Vibration must not walk a plug-in cartridge out of its surge protector base, so a small catch in the base holds a moulded key on the cartridge's underside. The catch stands in a well 6.3 long, 5.2 wide and 8.7 deep, roofed except for a hole 4.2 by 2.8 for the key. Above the well's floor the key's tip is at 3.1 mm, its 2.4 thick bulb runs from 5.0 to 5.6, and 45 degree shoulders lead up to a 1.6 thick neck at 6.0; the key is 3.6 wide. It should hold with at least 10 N but add no more than 30 N to a pull by hand, without any release. Expect -40 to 70 °C, years of standing load and 50,000 pieces a year.

A standing load for years at 70 °C rules out a plastic snap arm, which would relax. I take 0.4 stainless spring strip, 5 wide, bent in a die into two facing leaves.

The leaves close to 1.1 when free. The 1.6 neck holds them 0.25 apart on each side, so the clip is always preloaded and can't rattle.

Each leaf rises from the foot to a knee at 3.6 mm and only then leans in, at about 37 degrees. Leaning straight from the foot it would reach only about 20 degrees, and the bulb would slip out more easily. With the knee it holds an estimated 16 N, still to be tested. Above the waist the ends flare at 35 degrees, so the key's tip opens them on the way in. The foot is flat and needs no fixing, because the well and its roof enclose it.

The model, in build123d:

```python
"""Retaining clip."""

from cmath import phase
from math import cos, radians, tan
from build123d import *

DRAFT = 0.5
KEY_NECK = 1.6
CLIP_T, CLIP_R, CLIP_W, CLIP_FOOT = 0.4, 1.6, 5, 2.7
CLIP_GAP = KEY_NECK - 0.5  # free: the key's neck spreads it
LYRE_FLARE = 35
PLANES = {"x": Plane.YZ, "y": Plane.XZ, "z": Plane.XY}


def pad(axis, start, end, outline, taper=DRAFT, mode=Mode.ADD):
    """Sketches corners (u, v, radius) across an axis and extrudes them from start to end, narrowing by the draft."""
    way = Vector(*(float(axis == a) for a in "xyz"))
    area = sum(a[0] * b[1] - a[1] * b[0] for a, b in zip(outline, outline[1:] + outline[:1]))
    with BuildSketch(Plane(way * start, PLANES[axis].x_dir, PLANES[axis].z_dir)) as sketch:
        Polygon(*[p[:2] for p in outline[::1 if area > 0 else -1]], align=None)  # anticlockwise, also when mirrored
        for u, v, r in (p for p in outline if p[2:] and p[2]):
            fillet(sketch.vertices().sort_by_distance((u, v, 0))[0], r)
    return extrude(sketch.sketch, amount=abs(end - start), dir=way * (end - start), taper=taper, mode=mode)


def band(line, t, r):
    """The outline of a strip of thickness t that is bent along a centre line with the inner radius r."""
    points = [complex(*p) for p in line]
    ways = [(b - a) / abs(b - a) for a, b in zip(points, points[1:])]
    edges = {1: [], -1: []}
    for p, a, b in zip(points, ways[:1] + ways, ways + ways[-1:]):
        turn = round(phase(b / a), 9)
        for side in edges:
            q = p + side * 1j * (a + b) / abs(a + b) * t / 2 / cos(turn / 2)
            edges[side].append((q.real, q.imag, 0 if not turn else r if turn * side > 0 else r + t))
    return edges[1] + edges[-1][::-1]


def lyre(t, r, gap, foot, waist, height, knee=None):
    """The centre line of a two-leaf spring that stands on z = 0 and just closes on a gap. Its leaves lean in from the foot, or from a knee."""
    root = [(foot, t / 2), *([(foot, knee)] if knee else [])]
    x = gap / 2 + t / 2
    for _ in range(8):  # the waist's radius eases it away from the corner point
        lean = phase(complex(waist - root[-1][1], foot - x))
        half = (lean + radians(LYRE_FLARE)) / 2
        x = gap / 2 + r + t - (r + t / 2) * cos(half - lean) / cos(half)
    leaf = [*root, (x, waist), (x + (height - waist) * tan(radians(LYRE_FLARE)), height)]
    return [(-u, v) for u, v in leaf[::-1]] + leaf


CLIP_LINE = lyre(CLIP_T, CLIP_R, CLIP_GAP, CLIP_FOOT, 6.7, 8.5, knee=3.6)

with BuildPart() as clip:
    pad("x", -CLIP_W / 2, CLIP_W / 2, band(CLIP_LINE, CLIP_T, CLIP_R), 0)

result = clip.part
```
